A flat 4 mm aluminium plate carries eight sampling needles up and down. It is lifted by two lead screws and guided on two upright rods, 360 mm apart. Design the bearing between the plate and a rod.

- The rod is 8 mm bright drawn stainless steel, h9.
- The plate has a reamed 12 mm hole at each rod.
- Clips on the rod, 12 mm across, end the travel. Their facing sides are 86 mm apart, and the plate must travel 74 mm.
- At the bottom the plate's underside is 7 mm above the lower clip.
- If the motor runs onto a stop, each bearing takes up to 75 N. A switch normally ends the upward travel first.
- The screws also locate the plate, so the rods must not fight them.
- Acid vapour is present, and maintenance is rare.
- Quantity: 400 a year.

The clips leave 86 - 74 = 12 mm for the bearing, so that is its length. I turn it from phosphor bronze, which runs well on stainless steel and stands up to damp air. Acid vapour slowly attacks it, and the less noble aluminium round it too, so the press fit, the bore and the rod get an acid-resistant grease at assembly, and the rod again at each service.

A 15 mm flange, 7 mm thick, lies under the plate. It sets the height over the lower clip and passes the bottom stop's push straight into the plate. Above it a 5 mm spigot, 0.05 mm over the hole, is pressed in and stands 1 mm proud. At the top stop only this press fit holds. The switch normally comes first, but if it fails, the fit must bear the 75 N. It presses with about 90 MPa on π x 12 x 4 = 151 mm², so even greased, at a friction of 0.1, it holds about 1360 N, which is ample.

The bore is 8.2 mm. The 0.2 mm of play lets the two lead screws locate the plate without binding on the rods. The bore is chamfered at the top and the spigot at its tip.

CAD program (build123d, mm):

```python
"""Carrier bush."""

from build123d import *

FINE_FIT = 0.05
SLIDE_D, SLIDE_BORE, SLIDE_L, SLIDE_FLANGE_L = 12, 8.2, 12, 7


def half_section(*corners):
    """Half of a round piece, to be revolved about Z. A corner is (diameter, z), with a chamfer as third value, or a radius if that is negative."""
    with BuildSketch(Plane.XZ) as section:
        Polygon(*[(c[0] / 2, c[1]) for c in corners], align=None)
        for d, z, edge in (c for c in corners if len(c) == 3):
            corner = section.vertices().sort_by_distance((d / 2, z, 0))[0]
            chamfer(corner, edge) if edge > 0 else fillet(corner, -edge)
    return section.sketch


d = SLIDE_D + FINE_FIT
with BuildPart() as bush:
    revolve(half_section((SLIDE_BORE, 0), (15, 0), (15, SLIDE_FLANGE_L), (d, SLIDE_FLANGE_L), (d, SLIDE_L, 0.5), (SLIDE_BORE, SLIDE_L, 0.3)), Axis.Z)

result = bush.part
```
